- Needed: a hand hold for the rear left corner of a vehicle's load deck, 150 a year.
- Datum: the centre of the outer foot plate's top face.
- The inner foot plate, at the same level, is centred 298 mm inboard and 108 mm rearward.
- A hatch lies in the deck ahead of it. Its corner is 138 mm inboard and 67 mm rearward of the datum, and it must lift straight up with the rail in place.
- An upright antenna rod on a spring foot stands behind it, 180 mm inboard and 163 mm rearward of the datum. It is 20 mm thick at the rail's height.
- A gloved hand has to fit under the rail.
- People pull on it with up to 1 kN in any direction as they climb or push.
- It stands outdoors all year.

What shapes this rail is the hatch. A rail straight above its two feet would hang over the hatch's corner, with its axis 16 mm inside the edge. So both legs lean back by 55 mm over their height, and the top bar passes the corner with 17 mm to spare in plan. The legs can't lean much further, because the bar already passes the antenna rod with only 11 mm to spare. That is too little for a gloved finger, so the hand goes beside the rod, and a rod that sways by more than 11 mm there knocks on the bar. On rough ground it will, so the rod must get a thin rubber sleeve at the bar's height, which spares the rod and the bar's paint.

It is one piece of 38 x 2.5 mm S235 tube with two bends of 76 mm centre-line radius. The top bar's axis is 174 mm above the feet, which leaves 155 mm under it for a glove. A horizontal pull of 1 kN taken by one leg alone gives 174 N m / 2,320 mm3 = 75 MPa at its foot, well below the yield strength of 235 MPa.

Because the legs lean, a square saw cut wouldn't sit flat on the foot plates. The tube is bent 12 mm long at each end, and both ends are milled to one level for welding.

The model, in CadQuery:

```python
"""Left back rail.

x points to the vehicle's left from its centre plane, y points rearward, and z = 0 is the top face of the foot plates.
The brief's datum lies at x = 690, y = 1092, z = 0.
"""

from math import sin, tan
import cadquery as cq

TAIL_Y = 1220
DECK_Z = 870
DECK_HALF = 710
BEAM = 40
BEAM_X = DECK_HALF - BEAM / 2
REAR_BEAM_Y = TAIL_Y - BEAM / 2
TUBE_D, TUBE_WALL, TUBE_R = 38, 2.5, 76
FOOT = (110, 50, 6)
FOOT_TOP = DECK_Z + FOOT[2]
BACK_RAIL_Z, BACK_RAIL_Y, BACK_RAIL_X, BACK_RAIL_LEAN = 1050, 1092, 392, 55


def bends(corners, r):
    """Start, middle and end of the bend of radius r at each inner corner of a path."""
    arcs = []
    for a, b, c in zip(corners, corners[1:], corners[2:]):
        back, on = (a - b).normalized(), (c - b).normalized()
        half = back.getAngle(on) / 2
        arcs.append((b + back * (r / tan(half)), b + (back + on).normalized() * (r / sin(half) - r), b + on * (r / tan(half))))
    return arcs


def bent_line(corners, r):
    edges = []
    at = corners[0]
    for start, middle, end in bends(corners, r):
        edges.append(cq.Edge.makeLine(at, start))
        edges.append(cq.Edge.makeThreePointArc(start, middle, end))
        at = end
    edges.append(cq.Edge.makeLine(at, corners[-1]))
    return cq.Wire.assembleEdges(edges)


def back_rail(s):
    feet = (s * BEAM_X, BACK_RAIL_Y), (s * BACK_RAIL_X, REAR_BEAM_Y)
    return [(*feet[0], FOOT_TOP), *((x, y + BACK_RAIL_LEAN, BACK_RAIL_Z) for x, y in feet), (*feet[1], FOOT_TOP)]


TRIM = 12  # the legs are bent long and milled level


def untrimmed(points):
    path = [cq.Vector(*p) - cq.Vector(0, 0, FOOT_TOP) for p in points]
    longer = lambda end, before: end + (end - before).normalized() * TRIM
    return [longer(path[0], path[1]), *path[1:-1], longer(path[-1], path[-2])]


path = untrimmed(back_rail(1))
line = bent_line(path, TUBE_R)
below = cq.Workplane("XY").rect(2000, 3000).extrude(-100)

result = (
    cq.Workplane(cq.Plane(origin=path[0], xDir=(1, 0, 0), normal=path[1] - path[0]))
    .circle(TUBE_D / 2)
    .circle(TUBE_D / 2 - TUBE_WALL)
    .sweep(line)
    .cut(below)
)
```
